This shelf carries a fogging robot's blower and holds its liquid tank down. Datum: the mast's axis for x and y (y toward the nose), and the top of the tank's low step for z.

Four posts of 20 × 20 slotted profile, taking M5 nuts, stand at x = ±150, y = ±115. The blower stands on four rubber mounts, 15 high, at x = -7 and 103, y = ±35; they are screwed from below with M4, and their tops are at z = 22. The air intake's leg stands at the same level as the mounts, with M4 inserts at (-131, -66) and (-142, -38). The intake crosses the left side at z = 40; stay below that there. A 6 mm foam pad on the tank's step, 180 × 40 and centred on the mast's axis, is to be squeezed to 4. The tank's high part begins at y = 72. Blower and intake weigh about 1.5 kg. Fog and drips occur. 200 shelves a year.

The mounts' feet come out at z = 7 and the squeezed pad ends at z = 4, so the plate has to be 3 mm thick. I make it of 5052 aluminium, which bends well and needs no coating in the damp. It is laser cut and bent up at both sides with an inside radius of 4 mm.

The rails lie against the outer faces of the posts, where the slots are open to a screwdriver. They are 250 mm long to reach both posts, while the plate itself runs only from y = -103 to 66: it starts 2 mm ahead of the rear posts and stops 6 mm short of the tank's high part. Each rail has two 5.5 mm holes, and its top is 30 mm above the plate, which leaves 3 mm under the intake.

With 15 N at mid-span the plate alone would sag by 15 × 320³ / (48 × 70,000 × 380) = 0.4 mm, which is 39 N a mm. But at its full 180 × 40 the pad would push up harder than the blower weighs. Soft closed-cell foam gives about 14 kPa at a quarter squeezed and 19 at a third, so at 4 mm the pad would press with 180 × 40 × 0.019 = 137 N, or 68 N a mm. The plate would therefore bow up by (137 - 15) / (68 + 39) = 1.1 mm: the pad would stay 5.1 thick and miss its 4 mm by 1.1, though it would still press on the tank with 58 N. So I ask the pad's designer to cut it to 40 × 20, still 6 thick and centred on the mast's axis; the plate is the same for both sizes. Until the pad is cut, its 4 mm is missed. At 4 mm the smaller pad gives 40 × 20 × 0.019 = 15 N, as much as blower and intake weigh, so the plate stays flat and the pad 4 thick, and 15 N still hold the tank down. Six 4.5 mm holes take the mounts' and the leg's screws from below.

The model, in build123d:

```python
"""Blower shelf. Here z = 0 is the plate's top, 7 above the tank's step; BODY_Z and BLOWER_SHELF_Z count from the floor."""

from build123d import *

BODY_R = 245
BODY_Z = 185
TAPER = 0.06
INTAKE_BEARING = -69
INTAKE_FOOT_DEEP = 76
INTAKE_PITCH = 30
PROFILE = 20
FRAME_X = 150
FRAME_Y = 115
SHELF_T = 3
SHELF_BEND = 4
SHELF_RAIL_H = 30
SHELF_SCREW_UP = 19
SHELF_HALF_L = 103
BLOWER_SHELF_Z = 480
BLOWER_SHELF_NOSE = 66
BLOWER_X = 48
BLOWER_FOOT = 75
BLOWER_PITCH = (110, 70)
MOUNT_H = 15
BLOWER_Z = BLOWER_SHELF_Z + MOUNT_H + BLOWER_FOOT
CLEAR = {3: 3.4, 4: 4.5, 5: 5.5, 6: 6.6}  # clearance holes
UP = (Align.CENTER, Align.CENTER, Align.MIN)
CUT = Mode.SUBTRACT


def body_r(z):
    return BODY_R - (z - BODY_Z) * TAPER


def bearing(angle, r, z=0):
    """At that bearing and radius, with -y pointing outward."""
    return Rot(0, 0, angle) * Pos(0, -r, z)


def level_on_wall(angle, z):
    """On the body's cone, with z pointing outward and y straight up."""
    return bearing(angle, body_r(z), z) * Rot(90, 0, 0)


def each(places, *offsets):
    return [place * offset for place in places for offset in offsets]


def pair(pitch, z=0):
    return [Pos(s * pitch / 2, 0, z) for s in (1, -1)]


def grid(dx, dy, z=0):
    return [Pos(s * dx / 2, t * dy / 2, z) for s in (1, -1) for t in (1, -1)]


SIDES = [Rot(0, 0, 0), Rot(0, 0, 180)]
INTAKE_AT = level_on_wall(INTAKE_BEARING, BLOWER_Z)
INTAKE_FOOT_AT = Pos(0, BLOWER_SHELF_Z - BLOWER_Z, -INTAKE_FOOT_DEEP) * Rot(90, 0, 0)  # its z points down
INTAKE_SEATS = each([INTAKE_AT * INTAKE_FOOT_AT], *pair(INTAKE_PITCH))
FRAME_FACE = FRAME_X + PROFILE / 2
RAIL_HOLES = [side * Pos(FRAME_FACE, s * FRAME_Y, SHELF_SCREW_UP) * Rot(0, 90, 0) for side in SIDES for s in (1, -1)]
MOUNTS = each([Pos(BLOWER_X, 0)], *grid(*BLOWER_PITCH))


def disc(d, z0, z1, mode=Mode.ADD):
    """A cylinder about z, from z0 to z1."""
    with Locations((0, 0, min(z0, z1))):
        Cylinder(d / 2, abs(z1 - z0), align=UP, mode=mode)


def bent(t, *points, inside=None):
    """The section of a sheet of thickness t along a centre line; its inside radii are t unless given."""
    with BuildSketch() as section:
        with BuildLine():
            FilletPolyline(*points, radius=(inside or t) + t / 2)
        trace(line_width=t)
    return section.sketch


def shelf(nose):
    """A plate with its top on z = 0, bent up at each side into a rail that reaches both posts."""
    t = SHELF_T
    rail = FRAME_FACE + t / 2
    with BuildPart() as plate:
        section = bent(t, (-rail, SHELF_RAIL_H), (-rail, -t / 2), (rail, -t / 2), (rail, SHELF_RAIL_H), inside=SHELF_BEND)
        extrude(Plane.XZ.offset(SHELF_HALF_L) * section, amount=SHELF_HALF_L + nose, dir=(0, 1, 0))
        with BuildSketch(Plane.YZ.offset(FRAME_FACE), Plane.YZ.offset(-FRAME_FACE - t)):
            with Locations((0, SHELF_SCREW_UP)):
                RectangleRounded(2 * FRAME_Y + PROFILE, 2 * (SHELF_RAIL_H - SHELF_SCREW_UP), 4)
        extrude(amount=t)
        with Locations(*RAIL_HOLES):
            disc(CLEAR[5], 0, t, CUT)
    return plate.part


with BuildPart() as plate:
    add(shelf(BLOWER_SHELF_NOSE))
    with Locations(*MOUNTS, *[(place.position.X, place.position.Y) for place in INTAKE_SEATS]):
        disc(CLEAR[4], 0, -SHELF_T, CUT)

result = plate.part
```
